When a robot's elbow overruns its working range of ±155°, a steel screw head under the outer arm runs against one of two fixed steel posts, and this part softens the first touch. The head is 18 mm across and 12 mm high and moves on a 110 mm radius; the posts are 21.9 mm across, on the same radius, with centres 167.1° from the head's mid position, and they overlap the lowest 7.5 mm of the head. A hit brings up to 68 J, grease and dust are about, nothing may touch within the working range, and one is needed for each of 400 robots a year.

The angle settles the wall. At 155° the centres of head and post are still 12.1° apart, which is 23.2 mm on this radius. Taking off the post's 10.95 mm leaves 12.2 mm, so a sleeve over 24.5 mm would rub within the working range. I make it 24 mm: it touches at 155.1°, and steel meets steel at 156.7°. The rubber, just under 3 mm thick, takes the knock out of a slow touch; the rest of the 68 J is for the screw and post.

Nitrile of 90 Shore A stands up to grease. A plain ring is sawn from tube, so there is no mould to pay for. The 18.1 mm bore slips over the head and is glued. At 8 mm long, flush with the head's lower end, it covers the whole 7.5 mm that the post can reach.

The model, in OpenSCAD:

```openscad
// Stop sleeve.

$fn = 96;

STOP_HEAD_D = 18;
SLEEVE_D = 24;
SLEEVE_H = 8;
SLEEVE_PLAY = 0.1;
eps = 0.01;

inner = STOP_HEAD_D + SLEEVE_PLAY;
outer = SLEEVE_D;
height = SLEEVE_H;

difference() {
    cylinder(h = height, d = outer);
    translate([0, 0, -eps])
        cylinder(h = height + 2 * eps, d = inner);
}
```
